Batteries and circuit boards in a robot's skirt are reached from behind, through an opening that needs a cover. Heights are from the floor. The opening is 232 mm wide between ledges that lie 3 mm under the skirt's surface. The skirt bulges 268 mm behind the robot's axis at a height of 300 and 184 mm at 765. Above, a fixed cover begins at 768. Below, a ledge lies at 215. A tongue bonded to the part's top tucks up 10 mm behind the fixed cover, so the part must slide down to come free. Two M4 screws, 95 mm to each side at a height of 300, enter a bracket whose face is 240 mm behind the axis. A loudspeaker and warm electronics inside need an outlet near 450. Yearly need: 120.

The part continues a curved skin, so it is vacuum-formed from 3 mm ABS like a slice of it, 260 mm wide. Each side rests on its ledge over 14 mm.

It runs from 227 to 767 mm. The 12 mm left open at the bottom is the way it slides down, 2 mm more than the tongue's reach.

At the screws the skirt's outside is about 251 mm from the axis, while the bracket's face is at 240. Two formed dimples bridge the difference and give the screw heads a flat seat. Their sides rise at only 35° from the floor, so they leave the plug easily. The holes are 5.5 mm for M4, because the tongue and not the screws sets the position.

A pattern of 31 holes of 5 mm, centred at 450 mm, lets out sound and air.

The part in build123d (millimetres):

```python
"""Hatch."""

import math
from bisect import bisect
from functools import cache
from itertools import accumulate
from build123d import *

BEHIND = (0, 1, 0)
CLEAR = {3: 3.4, 4: 4.5, 5: 5.5, 6: 6.6, 8: 9, 10: 11}


def pair(x, y):
    return [(x, y), (-x, y)]


SHELL = 3
TONGUE = 10
FLOAT = CLEAR[5]  # holes for M4 in the covers, which let a cover settle on its tongue
HEM_Z = 215
RING_POSTS = pair(95, 226) + pair(172, 175) + pair(217, -115) + pair(60, -238)
SKIRT = (
    (175, 273, 273, 273, 2, 2, 0, -110, 0),
    (250, 270, 270, 270, 2, 2, 0, -100, 0),
    (300, 268, 268, 268, 2, 2, 0, -85, 0),
    (400, 260, 260, 257, 2.15, 2, 4, -76, 0.5),
    (500, 247, 248, 241, 2.4, 2, 8, -76, 1),
    (600, 230, 233, 223, 2.7, 2, 12, -76, 1.5),
    (700, 208, 211, 202, 2.9, 2, 17, -50, 2),
    (765, 192, 193, 184, 3, 2.05, 19, -14, 2.5),
    (795, 181, 183, 170, 3, 2.1, 16, -4, 3),
    (820, 163, 173, 149, 3, 2.3, 4, -4, 3),
    (860, 145, 155, 120, 2.9, 2.6, 0, -4, 3),
    (900, 128, 135, 92, 2.8, 2.8, 0, -4, 3),
    (935, 117, 123, 77, 2.8, 2.8, 0, -4, 3),
)
RIDGE_W = 45
HIP_Z = 768
HATCH_HALF, HATCH_DROP = 130, TONGUE + 2  # it slides down by this much to free its tongue
HATCH_LOW, HATCH_LOW_Y = (RING_POSTS[0][0], 300), 240  # its screws
DIMPLE_R, DIMPLE_SLOPE = 7, 35
GRILLE_Z, GRILLE_D, GRILLE_PITCH = 450, 5, 12  # lets sound and warm air out, behind all terminals


def evenly(rows, count):
    """Rows at even steps, on curves that pass through the given ones and never overshoot them."""
    steps = [math.hypot(b[0] - a[0], max(abs(v - u) for u, v in zip(a[1:4], b[1:4]))) for a, b in zip(rows, rows[1:])]
    rates = [[(v - u) / h for u, v in zip(a, b)] for a, b, h in zip(rows, rows[1:], steps)]
    slopes = [rates[0], *([2 * p * q / (p + q) if p * q > 0 else 0 for p, q in zip(a, b)] for a, b in zip(rates, rates[1:])), rates[-1]]
    out = []
    for i in range(count):
        s, k = i * sum(steps) / (count - 1), 0
        while k < len(steps) - 1 and s > steps[k]:
            s, k = s - steps[k], k + 1
        t, h = s / steps[k], steps[k]
        out.append([(1 + 2 * t) * (1 - t) ** 2 * a + t * (1 - t) ** 2 * h * p + t * t * (3 - 2 * t) * b + t * t * (t - 1) * h * q for a, b, p, q in zip(rows[k], rows[k + 1], slopes[k], slopes[k + 1])])
    return out


def half_section(z, half, depth, full, ridge, crest, draft, spans):
    """Points from +x round to -x on the side that depth points to; both ends lean in by the draft."""
    fine, lean = [], math.tan(math.radians(draft)) * abs(depth)
    for k in range(401):
        t = math.pi * k / 400
        rise = abs(math.sin(t)) ** (2 / full) if 0 < k < 400 else 0
        sunk = min(max((crest - depth * rise) / RIDGE_W, 0), 1)
        width = half - lean * rise - ridge * sunk * sunk * (3 - 2 * sunk)
        fine.append(Vector(width * math.copysign(abs(math.cos(t)) ** (2 / full), math.cos(t)), depth * rise, z))
    run = [0, *accumulate((b - a).length for a, b in zip(fine, fine[1:]))]
    spots = [(bisect(run, s := run[-1] * k / spans) - 1, s) for k in range(1, spans)]
    return [fine[0], *(fine[i] + (fine[i + 1] - fine[i]) * ((s - run[i]) / (run[i + 1] - run[i])) for i, s in spots), fine[-1]]


@cache
def skin(rows, count, spans, sunk, side, runout):
    """The body lofted through rows, sunk by a wall. side -1 or 1 gives the front or rear half, which runs on past y = 0 by runout."""
    rows, wires = evenly(rows, count), []
    rings = [half_section(z, half, -front, nf, ridge, crest, draft, spans)[:-1] + half_section(z, half, back, nb, 0, 0, draft, spans)[:0:-1] for z, half, front, back, nf, nb, ridge, crest, draft in rows]
    for i, ring in enumerate(rings):
        below, above, lean = rings[max(i - 1, 0)], rings[min(i + 1, count - 1)], math.tan(math.radians(rows[i][-1]))
        inward = [(ring[(j + 1) % len(ring)] - ring[j - 1]).cross(above[j] - below[j]).normalized() for j in range(len(ring))]
        points = [p + n * sunk for p, n in zip(ring, inward)]
        if i in (0, count - 1):
            level = sum(p.Z for p in points) / len(points)
            points = [Vector(p.X, p.Y, level) for p in points]
        left, right = (Vector(p.X, 0, p.Z) for p in (points[0], points[spans]))
        edges = {}
        for way, between in ((-1, points[1:spans]), (1, points[:spans:-1])):
            ends = [Vector(-lean, way * end, 0).normalized() * (between[0] - left).length for end in (1, -1)]
            edges[way] = Edge.make_spline([left, *between, right], ends, parameters=list(range(spans + 1)), scale=False)
        past = [p + Vector(way * 0.06, -side, 0) * runout for p, way in ((right, -1), (left, 1))] if runout else []
        chord = [right, *past, left]
        wires.append(Wire([edges[side], *(Edge.make_line(a, b) for a, b in zip(chord, chord[1:]))] if side else list(edges.values())))
    return Solid.make_loft(wires)


def skirt_skin(sunk=0, side=0, runout=0):
    return skin(SKIRT, 46, 28, sunk, side, runout)


def slab(x=(-600, 600), y=(-600, 600), z=(-600, 1700)):
    x, y, z = sorted(x), sorted(y), sorted(z)
    return Solid.make_box(x[1] - x[0], y[1] - y[0], z[1] - z[0], Plane((x[0], y[0], z[0])))


def upright(y):
    """A sketch plane across y whose own x and y are the robot's x and z; its normal points ahead."""
    return Plane.XZ.offset(-y)


def hatch_seats():
    """Where the hatch's inside bears on its bracket."""
    return [(x, HATCH_LOW_Y, z) for x, z in pair(*HATCH_LOW)]


def dimples(sunk=0):
    slope = math.radians(DIMPLE_SLOPE)
    floor = DIMPLE_R + sunk * math.tan(slope / 2)
    return [Solid.make_cone(floor, floor + 30 / math.tan(slope), 30, Plane((x, y + SHELL - sunk, z), z_dir=BEHIND)) for x, y, z in hatch_seats()]


def grille_holes():
    return [(i * GRILLE_PITCH, GRILLE_Z + j * GRILLE_PITCH) for j in range(-2, 3) for i in range(-3, 4) if abs(i) + abs(j) < 5]


with BuildPart() as hatch:
    add(skirt_skin() & slab(x=(-HATCH_HALF, HATCH_HALF), y=(50, 400), z=(HEM_Z + HATCH_DROP, HIP_Z - 1)))
    add(dimples(), mode=Mode.SUBTRACT)
    add(skirt_skin(SHELL).cut(*dimples(SHELL)), mode=Mode.SUBTRACT)
    with BuildSketch(upright(100)):
        with Locations([(x, z) for x, _, z in hatch_seats()]):
            Circle(FLOAT / 2)
        with Locations(grille_holes()):
            Circle(GRILLE_D / 2)
    extrude(amount=-200, mode=Mode.SUBTRACT)

result = hatch.part
```
